- Floor of the steel casing that holds a muffle furnace's fibre lining, 400 a year.
- Datum: top of the deck below, the chamber's centreline, and the rear face of the mouth frame in front.
- Casing sides: inner faces 165.5 mm either side of the centreline, flat from 3 mm above the deck upwards. The joint to them is permanent.
- Lining: 330 mm wide, underside 20 mm above the deck. For a heater change, boards slide out to the rear.
- Removable back plate: its front face is 386.5 mm behind the datum. Its two lower 3.5 mm tapping screws sit 112 mm either side, 9.5 mm above the deck.
- Load: 10 kg of lining and 50 N of ware.
- The floor runs at about 130 °C. Cooling air passes round the casing, and it should radiate little to the outer covers.

The lining has to rest on this floor and still slide out over its rear edge, so all three flanges point down and the top stays flat.

I laser-cut and bend it from 1.5 mm galvanised sheet. The bright zinc radiates little, stands 130 °C and needs no paint, so the side flanges can be spot-welded to the casing sides.

Taken as a plain strip between the sides, the sheet carries 150 N x 331 / 8 = 6200 N mm on 386.5 x 1.5² / 6 = 145 mm³. That is 43 MPa, low for this steel.

The flanges are 17 mm high. They end 3 mm above the deck, just where the flat of the casing sides ends, and leave 14 mm of flat for the welds. The rear flange has two 2.8 mm pilot holes for the back plate's screws. The front edge is plain, as nothing is fastened there.

The model, in FreeCAD:

```python
"""Casing floor.

The origin lies on the chamber's centreline, 175 mm above the top of the deck
and 23.5 mm in front of the mouth frame's rear face.
"""

import FreeCAD as App
import Part
from FreeCAD import Vector

LEFT = Vector(-1, 0, 0)
RIGHT = Vector(1, 0, 0)
BACK = Vector(0, 1, 0)
DOWN = Vector(0, 0, -1)
BOTH = (-1, 1)

T, R = 1.5, 1.5  # thickness, inner bend radius
BEND, SEAM = T + R, 0.2
PILOT = 2.8
FRAME_Y = 22
END_Y = 320
LINING_X, LINING_Z, LINING_PLAY = 165, 155, 0.5  # half sizes
CASE_X = LINING_X + LINING_PLAY  # inside the casing
HEARTH_T = 40
REAR_T = 50
HOT_Y = END_Y + HEARTH_T
CASE_Y = HOT_Y + REAR_T
CASE_RIM = 17
BACK_SCREWS = [Vector(s * 112, CASE_Y + T, -LINING_Z - 10.5) for s in BOTH]


def holes(places, d, depth=12):
    """Drills that run forward from the back of the casing."""
    return [Part.makeCylinder(d / 2, depth, p, BACK * -1) for p in places]


def flange(a, b, way, height, ears=(0, 0)):
    """A flange bent down from the edge a-b of the outer face, with `way` pointing outward; ears lengthen its flat at a and b."""
    section = Part.Face(Part.makePolygon([a, b, b + DOWN * T, a + DOWN * T, a]))
    bend = section.revolve(a + DOWN * BEND, way.cross(DOWN), 90)

    along = (b - a).normalize()
    root = (way + DOWN) * BEND
    p = a + root - along * ears[0]
    q = b + root + along * ears[1]
    foot = Part.Face(Part.makePolygon([p, q, q - way * T, p - way * T, p]))
    return bend.fuse(foot.extrude(DOWN * (height - BEND)))


# flat sheet between the bends
x = CASE_X - BEND
front, back = FRAME_Y + T, CASE_Y - BEND
sheet = Part.makeBox(2 * x, back - front, T, Vector(-x, front, -LINING_Z - T))

front_left, front_right = Vector(-x, front, -LINING_Z), Vector(x, front, -LINING_Z)
back_left, back_right = Vector(-x, back, -LINING_Z), Vector(x, back, -LINING_Z)

# the side flanges cover the ends of the back one
floor = sheet.multiFuse([
    flange(back_left, back_right, BACK, CASE_RIM, ears=(R - SEAM, R - SEAM)),
    flange(front_left, back_left, LEFT, CASE_RIM, ears=(0, BEND)),
    flange(front_right, back_right, RIGHT, CASE_RIM, ears=(0, BEND)),
]).removeSplitter()
floor = floor.cut(holes(BACK_SCREWS, PILOT))

result = floor
Part.show(result)
```
